We need 30,000 a year of one half of a yoke that clasps a pan servo and carries the idle end of a camera's tilt axis, outdoors on model vehicles. Measure from the deck, the pan axis and the split plane through it. This half lies on the right, looking ahead. The servo hangs shaft down on the axis: 11.7 mm wide, from 5.85 mm ahead to 17.25 mm behind, 12.7 to 36.7 mm up, with ears 31.8 mm overall between 16.7 and 18.7 mm up. The other half has 1.6 mm screw pilots, 6.5 mm deep, 20.9 mm up, and 1.4 mm locating holes, 2 mm deep, 15.2 mm up, each 10 mm ahead and 20 mm behind. The tilt axis is 18.5 mm ahead and 41 mm up. There the tilting servo ends 12.3 mm from the split; the head's ear, bored 4.9 mm, spans 16.9 to 18.6 mm and presses with up to 12 N. Two stacked leads, 2.1 mm thick, cross the yoke 19.5 mm behind and need guiding.

Pin, window, screw pockets and servo groove all face along the tilt axis. Drawn that way, the half needs no side core.

PA6 lets the pivot run dry. The pin is 4.6 mm across, with 0.3 mm of play in the ear, and reaches 19.0 mm from the split, past the ear's outer face. At 12 N its root sees 12 × 1.45 / 9.6 = 2 MPa. A 0.2 mm collar leaves the ear 0.6 mm of end float.

The arm is 2 mm thick, and its inner face clears the tilting servo by 1.8 mm. Below it, half a tray takes the pan servo, with a groove for the ears. Two crush ribs bite 0.15 mm into the flank, and the seat's floor stands 0.2 mm clear of it, so the halves can meet and grip any servo between 11.4 and 12.1 mm wide.

Screw heads sit 7 mm from the split, so a 12 mm screw reaches 5 mm into the other half. Two 1.2 mm pegs locate it. A finger about 2 mm above the tray guides the leads, which slide in sideways.

The part in FreeCAD (millimetres):

```python
"""Yoke pin side."""

import math
import FreeCAD as App
import Part
from FreeCAD import Vector

DRAFT = 1.0
FINE_DRAFT = 0.6  # on seats, bores and the yoke's long flanks
LEAD_IN = 0.3
SEAT_PLAY, WIDE_PLAY = 0.1, 0.15  # on each side of a moulded seat; the wide one where stiff walls stand far apart
EDGE_R, ROOT_R = 0.4, 0.5  # outer edges and inner corners of the mouldings
YOKE_CLEAR = 2.2
SERVO_L = 23.1
SERVO_W = 11.7
SERVO_MID = (SERVO_L - SERVO_W) / 2  # from the shaft to the middle of the case
EAR_SPAN = 31.8
EAR_Z = 18.0
EAR_T = 2.0
SPLINE_Z = 31.0
HORN_FLOOR = 1.7
POCKET_Z = 4.0
PAN_TOP_Z = POCKET_Z + HORN_FLOOR + SPLINE_Z  # the upturned servo's bottom
TRAY_HALF_W, TRAY_L, TRAY_Y, TRAY_Z0, TRAY_Z1, TRAY_R = 9.2, 36.0, 5.0, 13.8, 23.4, 1.5
TRAY_FRONT, TRAY_REAR = TRAY_Y - TRAY_L / 2, TRAY_Y + TRAY_L / 2
LEDGE_Z, SHOULDER = 21.7, 4.4  # the shoulder rises at 45 degrees from the ledge to the arm
ARM_T, ARM_R, KNEE_R, CREASE_R = 2.0, 5.1, 4.0, 1.0
PIN_ARM_X = 16.1
TILT_Y, TILT_Z = -18.5, 41.0
ARM_KNEE, ARM_HEEL_Z = (TILT_Y + 15.0, TILT_Z + 3.8), 24.6
WINDOW, WINDOW_R = [(-6.8, 27.3), (10.2, 27.3), (-2.4, 36.6), (-6.8, 36.6)], 0.9
RIB_T, RIB_H, RIB_PITCH = 1.2, 2.4, 15.0
CLAMP_PITCH, CLAMP_Z, CLAMP_SEAT_X, CLAMP_POCKET_D = 30.0, 20.9, 7.0, 4.2
CRUSH_R, CRUSH_H, CRUSH_BITE, CRUSH_L, CRUSH_PITCH = 0.4, 0.35, 0.15, 4.0, 18.0  # ribs that grip the pan servo when the halves meet
PEG_D, PEG_L, PEG_Z = 1.2, 1.5, 15.2
PIVOT_D = 4.6
PIVOT_L = 2.9
COLLAR_D = 7.0
COLLAR_T = 0.2
GRIP_X, GRIP_Y, GRIP_W, GRIP_T, GRIP_GAP = 5.5, 19.5, 2.4, 1.2, 2.0  # the finger that guides two leads over the tray
X_DIR = Vector(1, 0, 0)


def lean(length, angle=DRAFT):
    """How far a drafted face moves over that length."""
    return length * math.tan(math.radians(angle))


def tangent_point(centre, radius, point, side):
    """Where a line from the point touches the circle; side +1 is anticlockwise from the point."""
    dx, dy = point[0] - centre[0], point[1] - centre[1]
    angle = math.atan2(dy, dx) + side * math.acos(radius / math.hypot(dx, dy))
    return (centre[0] + radius * math.cos(angle), centre[1] + radius * math.sin(angle))


def rounded(points, radii):
    """The edges of a closed polygon with rounded corners (radius 0: sharp); the closing line comes last."""
    count, corners, edges = len(points), [], []
    for i, point in enumerate(points):
        back = (points[i - 1] - point).normalize()
        ahead = (points[(i + 1) % count] - point).normalize()
        half_angle = back.getAngle(ahead) / 2
        trim = radii[i] / math.tan(half_angle)
        middle = point + (back + ahead).normalize() * (radii[i] / math.sin(half_angle) - radii[i])
        corners.append((point + back * trim, middle, point + ahead * trim))
    for i, (start, middle, end) in enumerate(corners):
        if radii[i] > 0:
            edges.append(Part.Arc(start, middle, end).toShape())
        edges.append(Part.LineSegment(end, corners[(i + 1) % count][0]).toShape())
    return edges


def yoke_inside(arm_x):
    """The inner face of a yoke half in section (x, z): tray top, shoulder, foot of the arm."""
    foot_x, foot_z = arm_x - ARM_T, LEDGE_Z + SHOULDER + ARM_T * math.tan(math.radians(22.5))
    top = TRAY_Z1 + lean(TRAY_HALF_W)
    return [(0, TRAY_Z1), (foot_x - (foot_z - top), top), (foot_x, foot_z)]


def drafted_block(y, z, width, height, length, angle):
    """A block that stands on the split and narrows along x."""
    sections = []
    for x in (0, length):
        w, h = width / 2 - lean(x, angle), height / 2 - lean(x, angle)
        sections.append(Part.makePolygon([Vector(x, y - w, z - h), Vector(x, y + w, z - h), Vector(x, y + w, z + h),
                                          Vector(x, y - w, z + h), Vector(x, y - w, z - h)]))
    return Part.makeLoft(sections, True, True)


def servo_seat():
    """The room in a yoke half for the 23.1 x 11.7 micro servo, with the groove for its ears."""
    depth, height, middle = SERVO_W / 2 + CRUSH_H - CRUSH_BITE, TRAY_Z1 - TRAY_Z0 + 2, (TRAY_Z0 + TRAY_Z1) / 2
    opening = 2 * (SEAT_PLAY + lean(depth, FINE_DRAFT))
    mouth = [(middle, SERVO_L + opening, height),
             (PAN_TOP_Z - EAR_Z - EAR_T / 2, EAR_SPAN + 2 * WIDE_PLAY + opening, EAR_T + opening)]
    blocks = []
    for z, w, h in mouth:
        blocks.append(drafted_block(SERVO_MID, z, w, h, depth, FINE_DRAFT))
        # lead-in
        blocks.append(drafted_block(SERVO_MID, z, w + 2 * LEAD_IN, h + 2 * LEAD_IN, 2 * LEAD_IN, 45))
    seat = blocks[0].multiFuse(blocks[1:]).removeSplitter()

    # two crush ribs on the servo's flank, level with the screws, take up the scatter of its width and the nylon's swelling
    for y in (SERVO_MID - CRUSH_PITCH / 2, SERVO_MID + CRUSH_PITCH / 2):
        seat = seat.cut(Part.makeCylinder(CRUSH_R, CRUSH_L, Vector(depth - CRUSH_H + CRUSH_R, y, CLAMP_Z - CRUSH_L / 2)))
    return seat


def side_outline(x):
    """The side outline of a yoke half at that x, drawn in by the draft from the split."""
    inset = lean(x, FINE_DRAFT)
    crown, chin = tangent_point((TILT_Y, TILT_Z), ARM_R, ARM_KNEE, 1), (TILT_Y, TILT_Z - ARM_R)
    neck, toe, heel = (TRAY_FRONT, TILT_Z - ARM_R), (TRAY_FRONT, TRAY_Z0), (TRAY_REAR, TRAY_Z0)
    corners = [Vector(x, y, z) for y, z in (chin, neck, toe, heel, (TRAY_REAR, ARM_HEEL_Z), ARM_KNEE, crown)]

    points = [Vector(x, TILT_Y, TILT_Z - ARM_R + inset)]
    for before, corner, after in zip(corners, corners[1:], corners[2:]):
        n1 = X_DIR.cross((corner - before).normalize())
        n2 = X_DIR.cross((after - corner).normalize())
        points.append(corner + (n1 + n2) * (inset / (1 + n1.dot(n2))))
    knee = points[-1]
    points.append(Vector(x, *tangent_point((TILT_Y, TILT_Z), ARM_R - inset, (knee.y, knee.z), 1)))

    radii = [0, TRAY_R + inset, TRAY_R - inset, TRAY_R - inset, 0, KNEE_R - inset, 0]
    tip = Part.Arc(points[-1], Vector(x, TILT_Y - ARM_R + inset, TILT_Z), points[0]).toShape()
    return Part.Wire(rounded(points, radii)[:-1] + [tip])


def yoke_half(arm_x):
    """Half a tray with its shoulder and arm: all that the two halves share."""
    ledge_x, sky, seat = arm_x - SHOULDER, TILT_Z + 2 * ARM_R, servo_seat()
    armpit, inside = (TRAY_HALF_W, LEDGE_Z - lean(ledge_x - TRAY_HALF_W)), yoke_inside(arm_x)

    # side outline, cut down to the section
    half = Part.makeLoft([side_outline(0), side_outline(arm_x + 1)], True, True)
    section = [(0, 0), (TRAY_HALF_W, 0), armpit, (ledge_x, LEDGE_Z), (arm_x, LEDGE_Z + SHOULDER), (arm_x, sky),
               (arm_x - ARM_T, sky), *reversed(inside)]
    radii = [0] * 7 + [CREASE_R, CREASE_R, 0]
    wire = Part.Wire(rounded([Vector(x, -TRAY_L, z) for x, z in section], radii))
    half = half.common(Part.Face(wire).extrude(Vector(0, 2 * TRAY_L, 0)))
    tray_side = [e for e in half.Edges
                 if abs(e.CenterOfMass.x - TRAY_HALF_W) < 1e-4 and e.CenterOfMass.z < LEDGE_Z - 1]
    half = half.makeFillet(EDGE_R, tray_side)

    window = Part.Wire(rounded([Vector(arm_x, y, z) for y, z in WINDOW], [WINDOW_R] * len(WINDOW)))
    half = half.cut(Part.Face(window).extrude(Vector(-ARM_T - 0.2, 0, 0)))
    arm_face = max(half.Faces, key=lambda f: f.CenterOfMass.x)
    rim = [e for w in arm_face.Wires if not w.isSame(arm_face.OuterWire) for e in w.Edges]
    half = half.makeFillet(EDGE_R, rim)

    # two ribs under the ledge
    for y in (TRAY_Y - RIB_PITCH / 2, TRAY_Y + RIB_PITCH / 2):
        y0 = y - RIB_T / 2
        rib = Part.makePolygon([Vector(TRAY_HALF_W, y0, LEDGE_Z - RIB_H), Vector(TRAY_HALF_W + RIB_H, y0, LEDGE_Z + 0.2),
                                Vector(TRAY_HALF_W, y0, LEDGE_Z + 0.2), Vector(TRAY_HALF_W, y0, LEDGE_Z - RIB_H)])
        half = half.fuse(Part.Face(rib).extrude(Vector(0, RIB_T, 0)))

    return half.cut(seat)


def tray_ends(z):
    """The places (y, z) of a pair of screws or pegs."""
    return [(TRAY_Y - CLAMP_PITCH / 2, z), (TRAY_Y + CLAMP_PITCH / 2, z)]


def lead_grip():
    """A drafted finger with a rounded tip, from the pin side's shoulder toward the split."""
    root_x, under = PIN_ARM_X - ARM_T, TRAY_Z1 + lean(TRAY_HALF_W) + GRIP_GAP
    y, z = GRIP_Y, under + GRIP_T / 2
    sections = []
    for x in (GRIP_X, root_x):
        inset = lean(root_x - x, FINE_DRAFT)
        w, h = GRIP_W / 2 - inset, GRIP_T / 2 - inset
        points = [Vector(x, y - w, z - h), Vector(x, y + w, z - h), Vector(x, y + w, z + h), Vector(x, y - w, z + h)]
        sections.append(Part.Wire(rounded(points, [ROOT_R - inset] * 4)))
    grip = Part.makeLoft(sections, True, True)
    return grip.makeFillet(LEAD_IN, [e for e in grip.Edges if abs(e.CenterOfMass.x - GRIP_X) < 1e-4])


def pin(diameter, length, base, direction):
    """A round pin with a chamfered end."""
    body = Part.makeCylinder(diameter / 2, length, base, direction)
    end = base + direction * length
    return body.makeChamfer(LEAD_IN, [e for e in body.Edges if (e.CenterOfMass - end).Length < 1e-4])


half, grip, reach = yoke_half(PIN_ARM_X), lead_grip(), PIN_ARM_X - CLAMP_SEAT_X

# pivot pin on its thrust collar
pivot = Vector(PIN_ARM_X, TILT_Y, TILT_Z)
yoke = half.fuse(Part.makeCylinder(COLLAR_D / 2, COLLAR_T, pivot, X_DIR))
yoke = yoke.fuse(pin(PIVOT_D, PIVOT_L, pivot, X_DIR))

# clamp screws: clearance holes, and pockets for the heads
for y, z in tray_ends(CLAMP_Z):
    yoke = yoke.cut(Part.makeCylinder(YOKE_CLEAR / 2, CLAMP_SEAT_X, Vector(0, y, z), X_DIR))
    yoke = yoke.cut(Part.makeCone(CLAMP_POCKET_D / 2, CLAMP_POCKET_D / 2 + lean(reach, FINE_DRAFT), reach,
                                  Vector(CLAMP_SEAT_X, y, z), X_DIR))

# finger on the shoulder, behind the servo: the tilt and video leads slide under it sideways
yoke = yoke.fuse(grip)

# pegs that locate the other half
for y, z in tray_ends(PEG_Z):
    yoke = yoke.fuse(pin(PEG_D, PEG_L, Vector(0, y, z), Vector(-1, 0, 0)))
yoke = yoke.removeSplitter().mirror(Vector(0, 0, 0), X_DIR)

result = yoke
Part.show(result)
```
